The headstock of a four-station carving machine needs two straight, level seats on a welded beam that can't be machined. Sizes are from the middle of each seat.

- The two seats run across the machine, 130 mm apart. The second is the same piece turned round.
- Below: the beam's top, uneven from welding, with six M6 threads at 250 mm pitch in a 6.35 mm wall. Its flat ends 13.8 mm outside each seat's centre line.
- Above: the headstock plate, 920 mm long, its underside 15.4 mm over the beam. It is held by M10 screws at 0 and ±250 mm, and located by one 8 mm dowel at 275 mm that reaches 12 mm down.
- 3 mm under the seat is kept for levelling resin.
- Tailstock thrust pushes each seat sideways with 2,400 N and lifts the front one with 4,300 N.
- 200 a year.

Since the beam stays as welded, the accuracy has to be in a loose bar that is levelled on resin and then screwed down. The 15.4 mm gap less 3 mm of resin leaves 12.4 mm of steel. That is enough for the dowel's 12 mm and for a full M10 thread.

I use S235 flat bar, 25.4 mm wide, which stays on the flat of the beam with about 1 mm to spare. It is 1,320 mm long, to cover the outer M6 holes at ±625 mm. Both sides are faced on the mill, and the holes are drilled in a jig. The dowel hole is left undersize there, and reamed together with the headstock plate once both seats are screwed down, because the M6 clearance holes don't place a seat closely enough for a dowel.

The M6 heads are sunk 6.5 mm, because the headstock plate lies over the inner four. The lift of 4,300 N comes in through the M10 screws, which stand between the inner four M6 screws, so the outer two hardly help. That is 4,300 / 4 = 1,075 N a screw on average, and up to about 1,430 N on the middle two if the M10 screws share evenly. An M6 thread in the 6.35 mm wall holds several times that. But the screws alone wouldn't keep the seat straight: 1,430 N midway between two of them, 250 mm apart, bows the bar by about 1,430 x 250³ / (192 x 210,000 x 4,036) = 0.14 mm, even with its ends held. So the resin must also hold the bar down: bar and beam are bare, roughened and degreased where it goes, with no release wax. Even if only 50 mm of bar pulls on it at each M10 screw, that is 1,430 / (50 x 25.4) = 1.1 MPa, and steel-filled epoxy on clean steel holds several times as much. The sideways push spreads over the whole resin bed: 2,400 / (1,320 x 25.4) = 0.07 MPa.

The part in CadQuery (millimetres):

```python
"""Headstock pad."""

import cadquery as cq

CLEARANCE = {3: 3.4, 4: 4.5, 5: 5.5, 6: 6.6, 8: 9, 10: 11}
COUNTERBORE = {5: 10, 6: 11, 8: 15, 10: 18}


def row(count, pitch):
    return [(k - (count - 1) / 2) * pitch for k in range(count)]


DOWEL_D = 8
BEDDING = 3  # resin under the pad: the welded bed fits no mill, so the pad is machined loose, levelled on steel-filled epoxy and screwed on
BED_H = 560
DEEP_TUBE = 152.4
CROSS_TOP = BED_H - DEEP_TUBE
PAD_SINK = 6.5
A_Z = 540
HOUSING_H = 95
HEAD_PLATE = (920, 177.8, 22)
HEAD_PLATE_Z = A_Z - HOUSING_H - HEAD_PLATE[2]
HEAD_BOLTS = row(3, 250)
HEAD_DOWEL = 275
HEAD_PAD = (1320, 25.4, HEAD_PLATE_Z - BEDDING - CROSS_TOP)

result = (
    cq.Workplane("XY")
    .box(*HEAD_PAD, centered=(True, True, False))
    .faces(">Z")
    .workplane(origin=(0, 0, HEAD_PAD[2]))
    .pushPoints([(x, 0) for x in row(6, 250)])
    .cboreHole(CLEARANCE[6], COUNTERBORE[6], PAD_SINK)
    .pushPoints([(HEAD_DOWEL, 0)])
    .hole(DOWEL_D)
    .pushPoints([(x, 0) for x in HEAD_BOLTS])
    .hole(10)
)
```
